A home battery box has a front panel that comes off for service, and a fixed surround behind it must hold the panel on ten M4 screws. From the box's middle and underside, the screws sit at x ±69.5 and ±208.5 at heights 8 and 236, and at x ±208.5 at height 100; the surround fits between walls 437 mm apart, from the floor at 1.5 to a lid rim at 246. A clamp plate 418 wide, reaching from 16 to 190, must pass straight through at assembly (its ends are notched 11 deep between 88 and 118), parts on the panel's back reach down to 15.4 and up to 227.5, tightening a cable lug puts 10 N·m on the panel, and we build 2,000 boxes a year.

The surround has to be narrow, because the clamp plate nearly fills the case. I cut it from flat 2 mm DC01 by laser and weld it in.

The opening is 422 mm wide and runs from 14.5 to 229 mm high. That leaves 2 mm at each end of the clamp plate, 1.5 mm below it, and 0.9 to 1.5 mm below and above the parts on the panel's back. What remains is a strip of 13 mm below, 17 mm above and only 7.5 mm at each side.

The side strips start at x = 211, so they can't hold the middle screws at 208.5. A tab 16 mm high reaches in to x = 201 on each side. The notch in the clamp plate reaches 198, so the plate passes with 3 mm to spare.

The ten holes are 5.4 mm, for self-clinching M4 nuts. Threads cut in the sheet would have 2 / 0.7, or about three turns, too few for a panel that is taken off again and again. The lug torque is small here: two screws 417 mm apart would hold it with 24 N each.

The part in build123d (millimetres):

```python
"""Front frame."""

from build123d import *

WIDTH = 440
HEIGHT = 250
SHEET = 1.5
PANEL_T = 2
INNER_W = WIDTH - 2 * SHEET
CLINCH = {4: (5.4, 7.9, 2), 5: (6.4, 8.7, 2), 6: (8.7, 11, 4), 8: (10.5, 12.7, 5.5)}  # clinch nuts: hole, body, height
RIM_Z = HEIGHT - PANEL_T
PLATE_W = 418
PANEL_SCREWS = [(x, z) for x in (-208.5, -69.5, 69.5, 208.5) for z in (8, 236)] + [(-208.5, 100), (208.5, 100)]
FRAME_OPENING = (PLATE_W + 4, 14.5, 229)  # width, sill, lintel


def wall_outline(top, play=0):
    """The tub's inside, seen from the front."""
    with BuildSketch() as outline:
        with Locations((0, SHEET + play)):
            Rectangle(INNER_W - 2 * play, top - SHEET - play, align=(Align.CENTER, Align.MIN))
        fillet(outline.vertices().group_by(Axis.Y)[0], SHEET)
    return outline.sketch


width, sill, lintel = FRAME_OPENING
with BuildPart() as frame:
    with BuildSketch():
        add(wall_outline(RIM_Z - PANEL_T))
        with Locations((0, (sill + lintel) / 2)):
            RectangleRounded(width, lintel - sill, 1, mode=Mode.SUBTRACT)
        with Locations(*PANEL_SCREWS[-2:]):
            RectangleRounded(15, 16, 2)
    extrude(amount=PANEL_T)
    with Locations(*PANEL_SCREWS):
        Hole(CLINCH[4][0] / 2)

result = frame.part
```
